A servo reads its own angle through a potentiometer below the output gear. This coupling joins the two, and any looseness in it becomes a steering error.

- Gear side: a blind slot with round ends, 5.0 long, 3.6 wide and 2.1 mm deep, open downwards. The coupling stays in it for good.
- Potentiometer side: a 3 mm brass shaft with two flats 1.5 mm apart, entering from below and reaching 1.9 mm into the slot.
- The two axes may be slightly out of line, and side load must not reach the sensor.
- The shaft must push in by hand, since the potentiometer's mounting bears only 35 N, and pull out again for gear changes.
- Movement is 90° each way, with negligible torque.
- 50,000 a year.

No play and an easy push fit call for a spring, so the insert is moulded in acetal, which is springy and slides well on brass.

Only the round ends grip the gear's slot, 0.04 mm oversize. The side walls stand 0.2 mm clear of it and are free to flex. In the middle of each is a jaw 1.2 mm long. The jaws stand 1.47 apart and so pinch the 1.5 flats by 0.03 in all. At an estimated 700 N/mm a wall, that is 0.015 × 700 = 10.5 N a jaw. With a friction of about 0.25, the shaft slides between them with 2 × 10.5 × 0.25 = 5 N. Spreading them takes more: their ramps lean 21°, so the push peaks at up to 2 × 10.5 × (0.25 + 0.38) / (1 − 0.25 × 0.38) = 15 N, still less than half the 35 N limit.

Elsewhere the opening is 0.2 larger than the shaft, so small misalignment flexes the walls. The side load this leaves on the sensor is to be tested. A chamfer at the mouth and a ramp on each jaw guide the shaft in. The top edge is chamfered to enter the slot.

The model, in CadQuery:

```python
"""Drive insert. Its round ends grip the output gear's slot; its side walls stand free, and spring two jaws onto the potentiometer's flats."""

import cadquery as cq

LEAD_IN = 0.3
SHAFT_CHAMFER = 0.2
INSERT = (5.0, 3.6, 2.1)
INSERT_GRIP = 0.04  # at its round ends
INSERT_RELIEF = 0.2  # behind each side wall, which is a spring of about 700 N/mm
JAW_L = 1.2  # a jaw in the middle of each side wall
BLADE_GRIP = 0.03  # 10 N a jaw on the potentiometer's flats: the feedback has no play, and the shaft slides on with about 5 N after a peak of up to 15 N on the ramps
POT_SHAFT_D = 3
POT_BLADE = 1.5
POT_PLAY = 0.1


def pot_blade(height, play=0.0):
    flats = cq.Workplane("XY").rect(2 * POT_SHAFT_D, POT_BLADE + play).extrude(height)
    return cq.Workplane("XY").circle((POT_SHAFT_D + play) / 2).extrude(height).intersect(flats)


length, width, height = INSERT
wall, jaw = POT_BLADE / 2 + POT_PLAY, (POT_BLADE - BLADE_GRIP) / 2

side_walls = cq.Workplane("XY").rect(2 * length, width - 2 * INSERT_RELIEF).extrude(height)
body = (
    cq.Workplane("XY")
    .slot2D(length + INSERT_GRIP, width + INSERT_GRIP)
    .extrude(height)
    .intersect(side_walls)
    .faces(">Z")
    .edges()
    .chamfer(SHAFT_CHAMFER)
    .cut(pot_blade(height, 2 * POT_PLAY))
)
mouth = body.faces("<Z").val().innerWires()[0]
body = body.newObject(mouth.Edges()).chamfer(SHAFT_CHAMFER)

jaws = (
    cq.Workplane("YZ")
    .polyline([(wall, SHAFT_CHAMFER), (wall, height), (jaw, height), (jaw, SHAFT_CHAMFER + LEAD_IN)])
    .close()
    .extrude(JAW_L / 2, both=True)
)

result = body.union(jaws).union(jaws.mirror("XZ"))
```
